Please close the gaps between the ribs of the brush guard on our solar-panel washer, so that spray and fling stay inside. x is from the machine's middle, y along the brush, z from the glass.

The ribs' inner faces run level at z 137 out to x 192.4, down a 36° slope to x 279.5, z 73.7, then straight down; they bend with a 5 mm inner radius. The sheet lies against them, from x 158, 3 mm clear of the track brackets, to z 51, the lower edge of the strip that backs it. Rivets, 3.2 mm: at x 168, y 0, ±270 and ±538; on the slope at x 232 on the ribs' outer face (x 231.1 on the inner), y ±538; at z 59.5, y 0, ±270, ±455 and ±534. At z 59.5, screw heads of 7.6 mm must pass through at y −361, −293, −221, −153, −81 and −13.

The brush is 110 mm across, its axis at x 200, z 51. Three 13 mm conduits come through near the upper bend at y −298, −252 and −124. End plates stand at y ±546. No load but water. 200 a year.

A flat sheet would be simplest, but from the upper edge at x 158 to the lower edge at z 51 it would pass 46 mm from the brush axis, inside the 55 mm bristles. Following the ribs with two folds leaves 9 mm of air on the slope.

It carries no load, so 1 mm aluminium 5052 is enough, cut by laser, folded and powder coated black. The folds have a 5 mm outer radius, so that they nest in the ribs' bends. At 1,090 mm long, the sheet stops 1 mm short of each end plate.

Each conduit gets a notch 17 mm wide, 2 mm clear on each side. It is open at the upper edge and runs over the bend onto the slope, so the conduit needn't be threaded through a hole. Left bare, these gaps would let spray out, and they grow to about 5 mm on the slope, where the conduit rises out of the notch. So at assembly each conduit is wrapped in soft closed-cell foam tape, 3 mm thick, where it passes the notch, with a second turn over it from x 200 down past the notch's end, 6 mm in all. Higher up one turn fills the gap, and the hood's edge, about 1 mm above the bare conduit, presses into it. Behind the conduit's end the notch lies under the machine's hood.

The rivet holes are cut at 3.5 mm and the screw-head holes at 9.2 mm, both 0.2 mm over size for the powder coat.

CAD program (CadQuery, mm):

```python
"""Guard sheet. Its two folds keep it clear of the bristles between the ribs."""

import math
import cadquery as cq

SKIN = 1.5
DECK_Z = 165
DECK_X = 159
SLOPE = 36
TUBE = 25
TUBE_Z = DECK_Z - SKIN - TUBE / 2
TUBE_LOW = TUBE_Z - TUBE / 2
RAIL_X = 283
RAIL_WALL = 2
RIB_PITCH = 270
RIB_BEND = 5
GUARD = 1
GUARD_TOP_X = 158
GUARD_Y = 545
RIVET_Z, RIVET_HOLE, END_RIVET_Y, SHOULDER_RIVET_X = 59.5, 3.3, 538, 232
RAIL_RIVETS = (-534, -455, -RIB_PITCH, 0, RIB_PITCH, 455, 534)
INNER_RIBS = (-RIB_PITCH, 0, RIB_PITCH)
TOP_RIVET_X = 168
BACKING_HIGH = 17
BAR_X = RAIL_X - RAIL_WALL
SENSOR_MIDDLE = -187
SENSOR_PITCH = 140
SENSOR_YS = [SENSOR_MIDDLE + k * SENSOR_PITCH for k in (-1, 0, 1)]
WEDGE_SCREWS = 68
CONDUIT_D = 13
CONDUIT_YS = (-298, -252, -124)


def sin(degrees):
    return math.sin(math.radians(degrees))


def cos(degrees):
    return math.cos(math.radians(degrees))


def tan(degrees):
    return math.tan(math.radians(degrees))


def slope_z(x, under=0):
    """Height at x of the plane that lies so far under the outside of the machine's sloping hood; the sheet's outer face lies 3 mm under it."""
    return DECK_Z - (x - DECK_X) * tan(SLOPE) - under / cos(SLOPE)


def slope_x(z, under=0):
    return DECK_X + (slope_z(DECK_X, under) - z) / tan(SLOPE)


def on_slope(x, y, under=0):
    """A plane along the slope, so far under the hood's outside, whose x runs down it."""
    return cq.Plane((x, y, slope_z(x, under)), (cos(SLOPE), 0, -sin(SLOPE)), (sin(SLOPE), 0, cos(SLOPE)))


RIB_RIVETS = [(TOP_RIVET_X, y) for y in (-END_RIVET_Y, *INNER_RIBS, END_RIVET_Y)]
# the screw heads pass through the wide holes
BACKING_HOLES = [(RIVET_HOLE, y) for y in RAIL_RIVETS] + [(9, y + side * WEDGE_SCREWS / 2) for y in SENSOR_YS for side in (-1, 1)]


def guard_line(start, under, low):
    """Corners of a face of the sheet: level, down the slope, and upright."""
    level, upright = TUBE_LOW + SKIN - under, BAR_X + SKIN - under
    return [(start, level), (slope_x(level, under), level), (upright, slope_z(upright, under)), (upright, low)]


def guard_holes(row, coat=0):
    """Cutters for the holes of the rivets and screw heads, wider by what the powder coat takes."""
    rivet = (RIVET_HOLE + coat) / 2
    holes = cq.Workplane("XY", origin=(0, 0, TUBE_LOW)).pushPoints(RIB_RIVETS).circle(rivet).extrude(5, both=True)
    for d, y in row:
        holes = holes.union(cq.Workplane("YZ", origin=(BAR_X, y, RIVET_Z)).circle((d + coat) / 2).extrude(5, both=True))
    for y in (END_RIVET_Y, -END_RIVET_Y):
        holes = holes.union(cq.Workplane(on_slope(SHOULDER_RIVET_X, y, SKIN)).circle(rivet).extrude(5, both=True))
    return holes


low = RIVET_Z - BACKING_HIGH / 2
outer = guard_line(GUARD_TOP_X, 2 * SKIN, low)
inner = guard_line(GUARD_TOP_X, 2 * SKIN + GUARD, low)
sheet = cq.Workplane("XZ", origin=(0, GUARD_Y, 0)).polyline(outer + inner[::-1]).close().extrude(2 * GUARD_Y)
for corners, radius in ((inner, RIB_BEND - GUARD), (outer, RIB_BEND)):
    for x, z in corners[1:-1]:
        sheet = sheet.edges(cq.selectors.NearestToPointSelector((x, 0, z))).fillet(radius)

notch = CONDUIT_D + 4
for y in CONDUIT_YS:  # notches for the conduits, whose wraps of foam tape fill the gaps
    sheet = sheet.cut(cq.Workplane("XY", origin=(GUARD_TOP_X, y, TUBE_LOW)).box(80, notch, 20))
    sheet = sheet.cut(cq.Workplane(on_slope(194, y, 2 * SKIN)).slot2D(22 + notch, notch).extrude(2 * GUARD, both=True))
sheet = sheet.cut(guard_holes(BACKING_HOLES, 0.2))

result = sheet
```
